- Gives a screw something to hold in, behind a thin plastic cover, and sets how far a service hatch closes.
- Datum: inside face of the cover, which is 3 mm thick ABS with a 9.5 mm hole.
- Hatch: 2 mm sheet, whose back must stop 2 mm in front of the cover's outside, against the push of a foam seal, 3 mm thick when free.
- Screw: 4.2 mm tapping screw, 16 mm long under its head, driven from outside.
- The inside cannot be reached once the hatch is on.
- Opened for service, so the thread must bear repeated use. Outdoors, behind the seal.
- Four per robot, 400 a year; there is little money for tools.

Since nobody can hold a nut inside, the block is bonded to the cover beforehand. Its flange, 20 mm across and 3 mm thick, gives about 240 mm² of glue area around the hole.

A 9 mm neck passes through the cover and stands 5 mm out from the flange: 3 mm of cover and 2 mm beyond. The hatch lands on its end, so the screw clamps hatch to block and can neither crush the seal nor bend the cover.

Behind the flange the body tapers from 20 to 12 mm over 8 mm. The whole block is 16 mm long, and the screw, less 2 mm of hatch, reaches 14 mm into it. Its point takes up the last 3 to 4 mm, so full thread bites over about 10 mm, more than twice the screw's diameter. That length helps the thread survive repeated use. The 3.4 mm pilot hole runs right through, so loose powder falls out.

Printed PA12 is tough enough for tapping screws, and 400 small blocks a year do not repay a mould.

CAD program (OpenSCAD, mm):

```openscad
// Hatch block. Its neck stands through the cover, and stops the hatch when the seal is squeezed by a third.

$fn = 96;

SKIN = 3; // wall of the formed covers
HATCH_GAP = 2;

// Revolves corners [diameter, z] about z.
module turned(points) {
    rotate_extrude()
        polygon([for (p = points) [p[0] / 2, p[1]]]);
}

neck = -SKIN - HATCH_GAP;

turned([[3.4, neck], [9, neck], [9, 0], [20, 0], [20, 3], [12, 11], [3.4, 11]]);
```
